All heavy current in an electric-lift drone meets on two conductors, one for plus and one for minus. They lie side by side on an insulating base. Both are the same piece.

- Base: 130 mm long, with six M6 nuts in a row at 18 mm pitch, even about its middle. Two 2.2 mm screws stand in the same row, 59 mm either side of the middle.
- The other conductor's row is 24 mm away, with a 5.4 mm wall between.
- Crimped ring lugs, 12 and 16 mm wide, are screwed on from above. The battery feeds the fourth place.
- Current toward the busier end: 85 A for minutes, 160 A for seconds.
- Lugs must be changeable in the field.
- 120 a year.

The wall leaves 18.6 mm of width for each conductor, so I take 18 mm and settle the thickness by the current. At 2 mm the section is 36 mm², and 22.8 mm² beside a screw hole. There 160 A makes 7 A/mm², fine for seconds. In steady use 85 A over the 54 mm from the feed to the farthest lug costs about 0.2 W.

Copper gives that in a flat strip, laser-cut and then tumbled, so that no burr lifts a lug off its contact face. The bar is 128 mm long with 3 mm corners.

Six 6.6 mm holes at 18 mm pitch take the M6 screws. The wide battery lug still has 4 mm to its neighbours. Two 2.5 mm holes at the ends hold the bar down by itself, so it stays in place when lugs are changed. The hole pattern is even about the middle, and the same bar serves as plus or minus.

The part in build123d (millimetres):

```python
"""Bus bar. Each lead's ring lug is screwed to it; the battery comes in at the middle."""

from build123d import *

BUS_BAR = (18, 128, 2)
BUS_FEET = 118
BUS_PITCH = 18
BUS_WAYS = ("front right", "front left", "fused", "battery", "rear left", "rear right")
CLEARANCE = {2.2: 2.5, 3: 3.4, 4: 4.5, 5: 5.5, 6: 6.6}  # screw: hole; from 3 up ISO 273, medium
CUT = Mode.SUBTRACT


def drill(d, *points):
    """Holes in the sketch that is being drawn."""
    return Sketch([Face(Wire.make_circle(d / 2, Plane((*p, 0)))) for p in points])


with BuildPart() as bar:
    with BuildSketch():
        RectangleRounded(*BUS_BAR[:2], 3)
        add(drill(CLEARANCE[2.2], (0, -BUS_FEET / 2), (0, BUS_FEET / 2)), mode=CUT)
        with GridLocations(0, BUS_PITCH, 1, len(BUS_WAYS)):
            Circle(CLEARANCE[6] / 2, mode=CUT)
    extrude(amount=BUS_BAR[2])

result = bar.part
```
